This part fixes a hinged rain cap to the top of an upright exhaust pipe, outdoors and hot. Heights are from a level 37.5 mm below the pipe's mouth.

- Pipe: 49.5 to 50.5 mm outside, thin-walled. The part slides on by hand, can be turned, then grips.
- An M6 × 50 bolt, threaded to the head, crosses 31 mm in front of the pipe axis at height 13 mm. It has two washers, 12 mm across and 1.6 mm thick, and a 5.2 mm nut. At 3 Nm it pulls about 2.5 kN.
- A bracket is welded to the back, over 14 degrees each side of the rear centre line, from height 3.5 mm upwards. It needs at least 20 mm of weld height.
- The bracket brings in a 100 N upward pull, 47.5 mm behind the axis.
- The cap's lid can hang as low as 29 mm; stay below that.
- 50,000 a year.

The part has to turn 2.5 kN of bolt pull into grip without folding. A split ring of 2 mm S355 strip, 26 mm high, does it, with a slack bore of 50.8 mm to pass the largest pipe.

Plain flat ears would fold at about 26 × 2² / 4 × 355 / 11 mm = 0.8 kN. So each ear is a trough: a flat face for the washer and two flanges turned inward, with toes that stand on the pipe just behind the bolt. The neck is then mostly pulled: about 3.0 kN over 11 × 2 mm, or 136 MPa.

The ears' outer faces are 40 mm apart, which leaves 1.6 mm of bolt through the slack nut. The toes are 20 mm apart, and closing onto a 49.5 mm pipe takes only 4.1 mm.

A compound die pierces and blanks the strip, and a multi-slide bends it. That asks for 3 mm inside radii and a round-ended slot where each flange parts from the ring.

The model, in FreeCAD:

```python
"""Band. A split ring with two ears, which the bolt draws together."""

from math import acos, cos, degrees, radians, sin, sqrt
import FreeCAD as App
import Part
from FreeCAD import Vector

PIPE_D = 50  # standard 50 mm exhaust tube, outside
BAND_R = PIPE_D / 2 + 0.4  # bore with the bolt slack
BAND_T, BAND_H = 2, 26
SEAT_Y, EAR_FLAT, EAR_BEND_R = 20, 13, 1.5 * BAND_T  # outer face, and its height between the flanges
NOSE_X, EAR_H = -40, 27  # from the side, an ear is cut to half an oval
FLANGE_ANGLE, RELIEF = 75, BAND_T
STEP_X, STEP_Y, SADDLE_Y = -28.5, 13, 10  # each flange steps in to a toe, whose rear edge is the saddle
BOLT_HOLE = 6.6
BOLT_X, BOLT_Z = -31, BAND_H / 2
RING_MID, EAR_MID, EAR_Y = BAND_R + BAND_T / 2, EAR_BEND_R + BAND_T / 2, SEAT_Y - BAND_T / 2
EAR_ANGLE = degrees(acos((EAR_Y + EAR_MID) / (RING_MID + EAR_MID)))
EAR_X = -(RING_MID + EAR_MID) * sin(radians(EAR_ANGLE))
SLOT_X = EAR_X - RELIEF
EAR_PLAN = [(SLOT_X, SEAT_Y, 0), (NOSE_X - 1, SEAT_Y, 0), (NOSE_X - 1, STEP_Y, 0), (STEP_X, STEP_Y, 1), (STEP_X, SADDLE_Y, 1),
            (-sqrt(BAND_R**2 - SADDLE_Y**2), SADDLE_Y, 1), (SLOT_X, sqrt(BAND_R**2 - SLOT_X**2), 0)]


def polar(radius, angle, center=(0, 0)):
    """The point at an angle on a circle."""
    return (center[0] + radius * cos(radians(angle)), center[1] + radius * sin(radians(angle)))


def line(*points):
    """A straight edge between two points."""
    return Part.LineSegment(*[Vector(*point) for point in points]).toShape()


def arc(*points):
    """An arc through three points."""
    return Part.Arc(*[Vector(*point) for point in points]).toShape()


def rounded(corners):
    """A prism on a polygon with its corners rounded."""
    points = [Vector(x, y, 0) for x, y, radius in corners]
    shape = Part.Face(Part.makePolygon(points + points[:1])).extrude(Vector(0, 0, BAND_H))
    for x, y, radius in corners:
        if radius:
            middle = Vector(x, y, BAND_H / 2)
            edge = min(shape.Edges, key=lambda e: e.CenterOfMass.distanceToPoint(middle))
            shape = shape.makeFillet(radius, [edge])
    return shape


def bend_rim(radius, center):
    """The oval end of the bend, carried square to the sheet onto another radius."""
    angles = range(-5, FLANGE_ANGLE + 10, 5)
    points = []
    for angle in angles:
        z = polar(EAR_MID, angle, center)[1]
        x = EAR_X - (EAR_X - NOSE_X) * sqrt(1 - (z / (EAR_H / 2)) ** 2)
        points.append(Vector(x, *polar(radius, angle, center)))
    curve = Part.BSplineCurve()
    curve.interpolate(Points=points, Parameters=[radians(angle) for angle in angles])
    return curve.toShape()


def bend_sheet(depth, center):
    """A solid sheet on one side of the middle surface of the bend."""
    start = line((SLOT_X, center[0] + EAR_MID, center[1]), (SLOT_X, center[0] + EAR_MID + depth, center[1]))
    bend = start.extrude(Vector(NOSE_X - 1 - SLOT_X, 0, 0)).revolve(Vector(0, *center), Vector(1, 0, 0), FLANGE_ANGLE)
    end = Part.makeRuledSurface(bend_rim(EAR_BEND_R - 1, center), bend_rim(EAR_BEND_R + BAND_T + 1, center))
    return bend.cut(end.extrude(Vector(NOSE_X, 0, 0)))


def ear_sheets():
    """The far ear, above the bolt: its face, a bend and a flange, each in two sheets about the middle surface."""
    bend_center = (EAR_Y - EAR_MID, EAR_FLAT / 2)
    bend_end = polar(EAR_MID, FLANGE_ANGLE, bend_center)
    flange_end = polar(EAR_Y, 90 + FLANGE_ANGLE, bend_end)
    ellipse = Part.Ellipse(Vector(NOSE_X, 0, 0), Vector(EAR_X, 0, EAR_H / 2), Vector(EAR_X, 0, 0))
    oval = Part.Face(Part.Wire([ellipse.toShape()])).extrude(Vector(0, BAND_H, 0))
    outline = rounded(EAR_PLAN).common(oval)
    length = Vector(NOSE_X - 1, 0, 0)
    flat = line((0, EAR_Y, 0), (0, EAR_Y, EAR_FLAT / 2)).extrude(length).common(outline).Faces[0]
    flange = line((0, *bend_end), (0, *flange_end)).extrude(length).common(outline).Faces[0]
    sheets = []
    for depth in (BAND_T / 2, -BAND_T / 2):
        sheets.append(flat.extrude(Vector(0, depth, 0)))
        sheets.append(bend_sheet(depth, bend_center))
        sheets.append(flange.extrude(Vector(0, *polar(depth, FLANGE_ANGLE))))
    return sheets


def half_ear():
    """The far ear above the bolt, with its saddle and the neck that joins it to the ring."""
    sheets = ear_sheets()
    neck = Part.Face(Part.Wire([
        line((SLOT_X, SEAT_Y, 0), (EAR_X, SEAT_Y, 0)),
        line((EAR_X, SEAT_Y, 0), (EAR_X, SEAT_Y, EAR_FLAT / 2)),
        arc((EAR_X, SEAT_Y, EAR_FLAT / 2), (SLOT_X + RELIEF / 2, SEAT_Y, EAR_FLAT / 2 - RELIEF / 2),
            (SLOT_X, SEAT_Y, EAR_FLAT / 2)),
        line((SLOT_X, SEAT_Y, EAR_FLAT / 2), (SLOT_X, SEAT_Y, 0)),
    ])).extrude(Vector(0, -BAND_T, 0))
    bore = Part.makeCylinder(BAND_R, 2 * BAND_H, Vector(0, 0, -BAND_H))
    return sheets[0].multiFuse(sheets[1:]).removeSplitter().cut(bore).fuse(neck).removeSplitter()


ring_end = 90 + EAR_ANGLE
neck_angle = EAR_ANGLE / 2 - 90
far_center, near_center = (EAR_X, EAR_Y + EAR_MID), (EAR_X, -EAR_Y - EAR_MID)
ring = Part.Face(Part.Wire([
    arc((EAR_X, SEAT_Y), polar(EAR_BEND_R, neck_angle, far_center), polar(BAND_R + BAND_T, ring_end)),
    arc(polar(BAND_R + BAND_T, ring_end), (BAND_R + BAND_T, 0), polar(BAND_R + BAND_T, -ring_end)),
    arc(polar(BAND_R + BAND_T, -ring_end), polar(EAR_BEND_R, -neck_angle, near_center), (EAR_X, -SEAT_Y)),
    line((EAR_X, -SEAT_Y), (EAR_X, BAND_T - SEAT_Y)),
    arc((EAR_X, BAND_T - SEAT_Y), polar(EAR_BEND_R + BAND_T, -neck_angle, near_center), polar(BAND_R, -ring_end)),
    arc(polar(BAND_R, -ring_end), (BAND_R, 0), polar(BAND_R, ring_end)),
    arc(polar(BAND_R, ring_end), polar(EAR_BEND_R + BAND_T, neck_angle, far_center), (EAR_X, SEAT_Y - BAND_T)),
    line((EAR_X, SEAT_Y - BAND_T), (EAR_X, SEAT_Y)),
])).extrude(Vector(0, 0, BAND_H)).translated(Vector(0, 0, -BAND_H / 2))

half = half_ear()
ear = half.fuse(half.mirror(Vector(0, 0, 0), Vector(0, 0, 1))).removeSplitter()
bolt = Part.makeCylinder(BOLT_HOLE / 2, 2 * PIPE_D, Vector(BOLT_X, -PIPE_D, 0), Vector(0, 1, 0))
band = ring.fuse(ear).fuse(ear.mirror(Vector(0, 0, 0), Vector(0, 1, 0))).cut(bolt).removeSplitter()

result = band.translated(Vector(0, 0, BOLT_Z))
Part.show(result)
```
